Link wanted: it joins two ball joints in a robot vehicle's suspension, one above the other, and passes the movement of a leg to a rocking beam.

The ball centres are 147.3 mm apart. Both joints are bought female rod ends. From the ball's centre to the end of the shank is 30 mm, and the shank is tapped M6, right-hand, 12 mm deep. A jam nut 5.2 mm high locks each one.

The force is 101 N, push or pull. Fitters level the vehicle's top with these links, so the length must be adjustable by a millimetre or so either way. They hang in the open, inboard of the rear wheels, where grit is thrown up.

Each vehicle has two; allow for 200 a year.

Both shanks are tapped M6, so the simplest link is a 6 mm bright bar threaded at both ends. Stainless 303 needs no coating that grit could chip, and it threads well.

The rod enters each shank by 10 mm, which leaves 2 mm of tapped depth for shortening. The length is therefore 147.3 − 2 × (30 − 10) = 107.3 mm. The threads run 17 mm from each end, to take those 10 mm and the jam nut. The ends have 0.8 mm chamfers.

Both threads are right-hand, so a fitter undoes one joint and turns its rod end half a turn for each 0.5 mm.

Pushing is the harder case. Counted over the full 147 mm at the thread's 4.77 mm core, the rod buckles at π² × 193,000 × 25.4 / 147² = 2.2 kN, against 101 N.

The part in CadQuery (millimetres):

```python
"""Tie rod."""

import math
import cadquery as cq

ROCKER_Y = 105  # middle plane to the middle of each rocker
TUBE = 31.75
TUBE_L = 128
ROW_PITCH = 13.5
ROW_SPAN = 14
ROWS = [ROW_PITCH * (k + 0.5) for k in range(3)]  # from a tube's end
BEND = 45
ELBOW_ARM = 14
LEAD_IN = 0.8
CORNER = TUBE_L / 2 + ELBOW_ARM  # axle to the bend
MOTOR_DOWN = 80  # bend to the motor's axis, along the leg
LEG_TOP = MOTOR_DOWN - ELBOW_ARM
STOP_X, STOP_DROP = TUBE_L / 2 - ROW_PITCH, 17.5  # a stop's toe, from the axle
STOP_D = 25
SHAFT_OFF = 9.5
WHEEL_X = CORNER + MOTOR_DOWN * math.cos(math.radians(BEND))
WHEEL_DROP = MOTOR_DOWN * math.sin(math.radians(BEND)) + SHAFT_OFF
TYRE_D = 177.8
BOX_Z = 18
MAST_X = -52
PIVOT_Z = 155
BARREL_L = 66
PLATE_GAP = 1.5
PLATE_T = 4.76
PIN_Y = 133.35
PIN_DROP = 18
PLATE_X = MAST_X - BARREL_L / 2 - PLATE_GAP  # its front face
BALL_W = 9
ROD_END_L = 30
ROD_D = 6
ROD_IN = 10
BALL_SPACER_L = 3
STUD_OFF = 10
ALONG_Y = cq.Location((0, 0, 0), (1, 0, 0), -90)


def root(f, low, high):
    """Where f passes through zero between low and high."""
    for _ in range(40):
        middle = (low + high) / 2
        low, high = (middle, high) if f(middle) * f(low) > 0 else (low, middle)
    return low


TWIST = root(lambda a: STOP_X * math.sin(math.radians(a)) - STOP_DROP * math.cos(math.radians(a)) + STOP_D / 2 - BOX_Z, 0, 45)
AXLE_Z = TYRE_D / 2 + WHEEL_X * math.sin(math.radians(TWIST)) + WHEEL_DROP * math.cos(math.radians(TWIST))
BODY = cq.Location((0, 0, AXLE_Z))


def swung(side):
    """A rocker's own axes, on the axle: x toward its front wheel."""
    return BODY * cq.Location((0, 0, 0), (0, 1, 0), -side * TWIST)


def rocker(side):
    """The middle of a rocker's tube, with y outboard."""
    return swung(side) * cq.Location((0, 0, 0), (0, 0, 1), 90 - 90 * side) * cq.Location((0, ROCKER_Y, 0))


def clamp(side, end):
    """On a motor's axis in the middle of its leg: z up the leg, y outboard."""
    bend = cq.Location((side * end * CORNER, 0, 0), (0, 1, 0), side * end * (BEND - 90))
    return rocker(side) * bend * cq.Location((0, 0, -MOTOR_DOWN))


def stud(side):
    """The upper first hole in the outer face of a rear leg, with z outboard."""
    return clamp(side, -1) * cq.Location((-side * ROW_SPAN / 2, TUBE / 2, LEG_TOP - ROWS[0])) * ALONG_Y


def plate(roll):
    """The pivot on the plate's front face: x to the left, y up, z forward."""
    pivot = cq.Location((PLATE_X, 0, PIVOT_Z), (1, 0, 0), roll)
    return BODY * pivot * cq.Location(cq.Plane.named("YZ"))


def upper_ball(side, roll):
    return plate(roll) * cq.Location((side * PIN_Y, -PIN_DROP, -PLATE_T - BALL_SPACER_L - BALL_W / 2))


def lower_ball(side):
    return stud(side) * cq.Location((0, 0, STUD_OFF))


def span(side, roll):
    return math.dist(upper_ball(side, roll).toTuple()[0], lower_ball(side).toTuple()[0])


ROLL = root(lambda a: span(-1, a) - span(1, a), -30, 0)  # the plate's angle with two equal rods
ROD_SPAN = span(1, ROLL)
ROD_L = ROD_SPAN - 2 * (ROD_END_L - ROD_IN)

result = (
    cq.Workplane("XY")
    .circle(ROD_D / 2)
    .extrude(ROD_L)  # M6 at both ends
    .edges("%CIRCLE")
    .chamfer(LEAD_IN)
)
```
